We need the plate that clamps the front half of an underwater vehicle's foam float and carries the plastic rails on top. The float pushes up with 10 kN; two M20 rods at x = ±45, y = 1050 pull the plate down onto it.

Rails stand on the plate, each 50.8 mm wide with M8 threads in its foot:
- across, 670 long, at y = 650, 780 and 1315; threads at x = ±250
- lengthwise, 470 long, at x = ±110, centred on y = 1050; threads 170 either side of centre
- short ones at y = 1050, from x = ±140 to ±300; threads at x = ±170 and ±240

The foam beneath is flat and must not be pocketed for fasteners. It crushes at 45 MPa, and the water at 3000 m already presses it with 30. Thruster intakes, 480 mm across, lie outboard on both sides, centred on x = ±420, y = 1050, so cover no more of them than the rails do. Seawater, 20 a year.

One flat plate can join all the rails and spread the rods' pull. It is 9.53 mm 6061-T6, laser cut and anodised against seawater.

The outline follows the rails: a spine 280 mm wide, three cross arms 670 mm long and two short wings, each arm as wide as its rail. Nothing extra covers the intakes. Two openings, 169 by 184 mm, lighten the spine. They leave 55 mm under each lengthwise rail and a 102 mm band across the middle for the rods' 22 mm holes.

Fourteen M8 screws enter the rails from below. Their heads are countersunk, so the plate lies flat on the foam; the cone takes 4.5 mm of the thickness. Over the plate's 0.2 m², 10 kN come to 0.05 MPa on average, but the plate is too thin to share them evenly, and the foam near the rods takes most. Even if each rod's 5 kN spread only at 45° from its 30 mm nut, to a 49 mm circle less the rod's 24 mm square slot in the foam, they would press about 4 MPa. The foam has 15 in hand at depth.

CAD program (build123d, mm):

```python
"""Fore hold-down plate."""

from math import cos, radians, sin
from build123d import *

PLATE = 9.53
CLEAR = {3: 3.2, 4: 4.5, 6: 6.6, 8: 9, 10: 11, 12: 13.5, 16: 18, 20: 22}
WELL_YS = (1050, 2320)
SEAM_Y = sum(WELL_YS) / 2
TIE_X = 45
WELL_BAY = 550
RAIL_T = 50.8
RAIL_HALF = 335
RAIL_SCREW_X = 250
FRONT_BAR_Y, CROSS_RAIL_YS = 650, (780, 1315, 2590)
GUIDE_X = 110
GUIDE_L = 470
GUIDE_SCREW = 170
WING_X, WING_SCREWS = (140, 300), (170, 240)
BOW_RAIL_Y, BOW_RAIL_R, BOW_RAIL_SWEEP, BOW_RAIL_SCREW = 1840, 440, 46, 35
AL = "aluminium 6061-T6"
ANODISED = "#33383b anodised"
UP = (0, 0, 1)
DOWN = (0, 0, -1)
PORT = (1, 0, 0)
AFT = (0, 1, 0)
PX = PORT
PY = AFT
SIDES = (-1, 1)
CUT, BASE = Mode.SUBTRACT, (Align.CENTER, Align.CENTER, Align.MIN)
PIECES = {}


def listed(name, entry):
    PIECES[name] = entry
    return lambda function: function


def made(name, material, finish, **more):
    return listed(name, {"folder": name.lower().replace(" ", "_").replace("-", "_"), "material": material, "finish": finish, **more})


def polar(r, angle):
    return r * cos(radians(angle)), r * sin(radians(angle))


def level(points, z):
    return [(x, y, z) for x, y in points]


def outline(*points):
    """Sketch of a polygon; a third number rounds that corner."""
    with BuildSketch(mode=Mode.PRIVATE) as sketch:
        Polygon(*[p[:2] for p in points], align=None)
        for x, y, r in (p for p in points if len(p) == 3):
            fillet(sketch.vertices().sort_by_distance((x, y, 0))[0], r)
    return sketch.sketch


def oblong(x0, x1, y0, y1, r):
    return outline((x0, y0, r), (x1, y0, r), (x1, y1, r), (x0, y1, r))


def prism(sketch, axis, start, end, mode=Mode.ADD):
    """Extrudes a sketch along x (drawn in y, z), y (in x, z) or z (in x, y)."""
    plane, way = {"x": (Plane.YZ.offset(start), PX), "y": (Plane.XZ.offset(-start), PY), "z": (Plane.XY.offset(start), UP)}[axis]
    extrude(plane * sketch, amount=end - start, dir=way, mode=mode)


def block(x0, x1, y0, y1, z0, z1, mode=Mode.ADD):
    with Locations(((x0 + x1) / 2, (y0 + y1) / 2, (z0 + z1) / 2)):
        Box(abs(x1 - x0), abs(y1 - y0), abs(z1 - z0), mode=mode)


def bosses(d, length, points, way=UP, mode=Mode.ADD):
    with Locations(*[Plane(origin=p, z_dir=way).location for p in points]):
        Cylinder(d / 2, length, align=BASE, mode=mode)


def holes(d, depth, points, way=DOWN):
    bosses(d, depth, points, way, CUT)


def sunk_holes(depth, points, way=DOWN):
    """Clearance holes for ISO 10642 M8."""
    holes(CLEAR[8], depth, points, way)
    with Locations(*[Plane(origin=p, z_dir=way).location for p in points]):
        Cone(9, CLEAR[8] / 2, 9 - CLEAR[8] / 2, align=BASE, mode=CUT)


def rail_screws(well_y):
    """Where the rails round the pair of thruster intakes at well_y are screwed to their plate."""
    across = [y for y in (FRONT_BAR_Y, *CROSS_RAIL_YS) if abs(y - well_y) < WELL_BAY]
    spots = [(RAIL_SCREW_X, y) for y in across] + [(x, well_y) for x in WING_SCREWS] + [(GUIDE_X, well_y + s * GUIDE_SCREW) for s in SIDES]
    if well_y > SEAM_Y:
        back, x = polar(BOW_RAIL_R, BOW_RAIL_SCREW)
        spots.append((x, BOW_RAIL_Y + BOW_RAIL_R - back))
    return [(s * x, y) for s in SIDES for x, y in spots]


def bowed_band():
    """Sketch of a curved rail that only the aft plate has; not used here."""
    with BuildSketch(mode=Mode.PRIVATE) as sketch:
        with BuildLine(mode=Mode.PRIVATE):
            path = CenterArc((0, BOW_RAIL_Y + BOW_RAIL_R), BOW_RAIL_R, -90 - BOW_RAIL_SWEEP, 2 * BOW_RAIL_SWEEP)
        SlotArc(path.edge(), RAIL_T)
    return sketch.sketch


def hold_down_plate(well_y, y0, y1):
    with BuildPart() as part:
        block(-WING_X[0], WING_X[0], y0, y1, 0, PLATE)
        block(-WING_X[1], WING_X[1], well_y - RAIL_T / 2, well_y + RAIL_T / 2, 0, PLATE)
        for y in (FRONT_BAR_Y, *CROSS_RAIL_YS):
            if y0 <= y <= y1:
                block(-RAIL_HALF, RAIL_HALF, y - RAIL_T / 2, y + RAIL_T / 2, 0, PLATE)
        if well_y > SEAM_Y:
            prism(bowed_band(), "z", 0, PLATE)
        for a, b in ((well_y - GUIDE_L / 2, well_y - RAIL_T), (well_y + RAIL_T, well_y + GUIDE_L / 2)):
            prism(oblong(RAIL_T / 2 - GUIDE_X, GUIDE_X - RAIL_T / 2, a, b, 20), "z", 0, PLATE, CUT)
        holes(CLEAR[20], PLATE, [(s * TIE_X, well_y, PLATE) for s in SIDES])
        sunk_holes(PLATE, level(rail_screws(well_y), 0), UP)
    return part.part


@made("Fore hold-down plate", AL, ANODISED)
def make_fore_hold_down_plate():
    return hold_down_plate(WELL_YS[0], FRONT_BAR_Y, CROSS_RAIL_YS[1])


result = make_fore_hold_down_plate()
```
